- Links a robot's steered front wheel to its suspension. 100 a year.
- Datum: the point where the upright kingpin crosses the wheel's axis.
- From there it rises inboard at 35 degrees into a 25 mm socket, whose mouth is 110 mm away and which is 27 mm deep. A 5 mm cross pin passes fore and aft at 126.
- Two bearings, 21 mm outside and 5 wide, carry the kingpin; their outer faces lie 21 mm above and below. Sleeves of 12 mm run through them and meet in the middle.
- A fork turns round it, 30 degrees each way. Its jaws are 22.1 mm above and below and end 8.5 mm inboard, its floor is 15.5 mm outboard, and all are 32 wide. The steering should stop just past full lock.
- Plates that turn with the fork pass round it through a 33 mm radius hole, 2.5 mm above the datum and 8.5 to 15.5 inboard.
- Load: 1 kN upward, 19 mm outboard. Road splash.

The plates swing round the outer end, so that end is a ball: at 30 mm radius it keeps its gap in their hole at every steering angle. Ball and shank are round, so I turn them in one piece from 6061 and mill the rest on an angle plate. Anodising resists splash.

The shank is 25 mm, whole but for a cut near the ball. At the socket's mouth the lever is 19 + 110 × cos 35 = 109 mm, so 1 kN gives 109 N m on 1,526 mm³: 71 MPa, about a quarter of yield.

Flats 21 mm above and below let the fork's jaws pass. The upper one's 44 mm spot face cuts 8 mm into the top of the shank, 30 mm from the datum. The lever there is 44 mm. Even a flat that deep right across the shank would leave 750 mm³, on which 44 N m gives 59 MPa, less than at the socket. Each has a seat for its bearing, and the 18 mm bore between leaves a 1.5 mm ledge behind each outer ring and clears the sleeves.

Outboard the ball is cut back to a 14.9 mm nose, 0.6 mm off the fork's floor. Its straight flanks meet that floor about 2 degrees past full lock. By then the slanting shank, 2 mm from the rim of the plates' hole at full lock, is still 0.9 mm from it. A 14.5 mm nose, 1 mm off the floor, would let the fork turn 3.5 degrees past full lock and leave only 0.1 mm at the rim, so that a plate that sits slightly off centre would strike the shank first.

The model, in CadQuery:

```python
"""Arm. The middle of the ball is the datum; Z runs from it along the shank into the socket, 55 degrees from the upright kingpin."""

import math
import cadquery as cq

PRESS = 0.02  # how much a bearing's seat is smaller than its ring
BALL_R = 30
BALL_FLAT = 21
BALL_NOSE_R = 14.9
ARM_D = 25
ARM_SLOPE = 35
SOCKET_FACE = 110
SOCKET_DEPTH = 27
LOCK = 30
BEARINGS = {"3202": (15, 21.5, 35, 15.9), "6002": (15, 20.4, 32, 9), "6003": (17, 22.8, 35, 10), "6801": (12, 14.9, 21, 5)}  # bore, inner ring, outside, width


def polar(radius, angle, centre=(0, 0)):
    return centre[0] + radius * math.cos(math.radians(angle)), centre[1] + radius * math.sin(math.radians(angle))


ARM_TILT = math.radians(90 - ARM_SLOPE)
KINGPIN_SEAT_D, KINGPIN_SEAT_W, BALL_BORE, SPOT_FACE_R = BEARINGS["6801"][2] - PRESS, BEARINGS["6801"][3], 18, 22
ARM_NECK = math.sqrt(BALL_R ** 2 - (ARM_D / 2) ** 2)
ARM_L, ARM_PIN_AT, SHANK_R = SOCKET_FACE + SOCKET_DEPTH, SOCKET_FACE + 16, ARM_D / 2 - 0.02
ARM_PIN_D = 5
ARM_SHANK = [(SHANK_R, ARM_NECK), (SHANK_R, ARM_L - 1), (SHANK_R - 1, ARM_L), (0, ARM_L)]


def ball_nose_outline(plane):
    """What is left of the ball, seen along the kingpin; its flanks stop the fork 2 degrees past full lock, before the plates reach the shank."""
    flank = [polar(BALL_NOSE_R, 90 - LOCK), polar(2 * BALL_R, -LOCK, polar(BALL_NOSE_R, 90 - LOCK))]
    flank.append((flank[1][0], -ARM_L))
    mirrored = [(-x, y) for x, y in flank]
    return (
        cq.Workplane(plane)
        .moveTo(*flank[2])
        .lineTo(*flank[1])
        .lineTo(*flank[0])
        .threePointArc((0, BALL_NOSE_R), mirrored[0])
        .lineTo(*mirrored[1])
        .lineTo(*mirrored[2])
        .close()
    )


kingpin = cq.Plane(origin=(0, 0, 0), xDir=(1, 0, 0), normal=(0, math.sin(ARM_TILT), math.cos(ARM_TILT)))

arm = (
    cq.Workplane("XZ")
    .moveTo(ARM_D / 2, -ARM_NECK)
    .threePointArc((BALL_R, 0), ARM_SHANK[0])
    .lineTo(*ARM_SHANK[1])
    .lineTo(*ARM_SHANK[2])
    .lineTo(*ARM_SHANK[3])
    .lineTo(0, -ARM_NECK)
    .close()
    .revolve(360, (0, 0, 0), (0, 1, 0))
)
arm = arm.intersect(ball_nose_outline(kingpin).extrude(ARM_L, both=True))

for side in (1, -1):
    end = cq.Workplane(kingpin).workplane(offset=side * BALL_FLAT)
    arm = arm.cut(end.circle(SPOT_FACE_R).extrude(side * BALL_R))
    arm = arm.cut(end.circle(KINGPIN_SEAT_D / 2).extrude(-side * KINGPIN_SEAT_W))

arm = arm.cut(cq.Workplane(kingpin).circle(BALL_BORE / 2).extrude(BALL_FLAT, both=True))
arm = arm.cut(cq.Workplane("YZ", origin=(0, 0, ARM_PIN_AT)).circle(ARM_PIN_D / 2).extrude(ARM_D / 2, both=True))

result = arm
```
